At each end of a 24-cell battery pack, one conductor has to join a row of four cells to the pack's main lead.

- Datum: middle of the row.
- Cells: 18650 type with steel cans, centres at ±9.75 and ±29.25 mm, ends level.
- The lead is soldered on between the first two cells.
- Current: 10 A in all, 2.5 A from each cell.
- The next row, 19.5 mm away, has another voltage.
- Plastic pegs of the case, 9 mm across, stand midway between every four cells, 9.75 mm beside the row's line.
- It is spot-welded to the cells and must not corrode in a closed case.
- 200,000 a year, so the price of the metal counts.

Pure nickel strip is the easy choice for welding cells, but steel costs far less, and here it conducts well enough. The worst stretch, from the lead to the next cell, carries 7.5 A through 8 x 0.3 mm. At 0.13 ohm mm²/m the whole strip loses under 0.1 W.

So I use DC01 steel with a nickel plating, which resists corrosion and takes both solder and spot welds. Copper would draw the weld's heat away. At 0.3 mm the strip is thin enough to weld to the can without overheating the cell.

It is 66.5 mm long and reaches 4 mm past the outer cells' centres, which leaves room for the weld spots. Its 8 mm width keeps it more than 1 mm from the pegs and well away from the next row. Corners of 2 mm radius leave no point to cut a wire. One stroke of a blanking die makes it, with no bends or holes.

The part in build123d (millimetres):

```python
"""End strip."""

import math
from build123d import *

CELL_PITCH = 19.5
CELL_COLUMNS = 4
STRIP_T = 0.3


def rect(length, width, radius=0, at=(0, 0)):
    return [(at[0] + a * length / 2, at[1] + b * width / 2, radius) for a, b in ((-1, -1), (1, -1), (1, 1), (-1, 1))]


def outline(corners, z=0, grow=0, on=Plane.XY):
    """The face inside corners (x, y) or (x, y, radius), counter-clockwise, grown by so much on every side."""
    points, stops = [Vector(c[0], c[1], z) for c in corners], []
    for k, point in enumerate(points):
        a, b = (point - points[k - 1]).normalized(), (points[(k + 1) % len(points)] - point).normalized()
        turn = math.atan2(a.cross(b).Z, a.dot(b))
        out = Vector(a.Y + b.Y, -a.X - b.X).normalized()
        point += out * (grow / math.cos(turn / 2))
        radius = max(corners[k][2] + math.copysign(1, turn) * grow, 0.3) if corners[k][2:] and corners[k][2] else 0
        back = radius * math.tan(abs(turn) / 2)
        stops.append((point - a * back, point - out * math.copysign(radius / math.cos(turn / 2) - radius, turn), point + b * back, radius))
    edges = []
    for k, (start, middle, end, radius) in enumerate(stops):
        edges += [Edge.make_three_point_arc(start, middle, end)] if radius else []
        edges.append(Edge.make_line(end, stops[(k + 1) % len(stops)][0]))
    return on * Face(Wire(edges))


STRIP_W = 8
STRIP_L = (CELL_COLUMNS - 1) * CELL_PITCH + STRIP_W

with BuildPart() as strip:
    extrude(outline(rect(STRIP_L, STRIP_W, 2)), STRIP_T)

result = strip.part
```
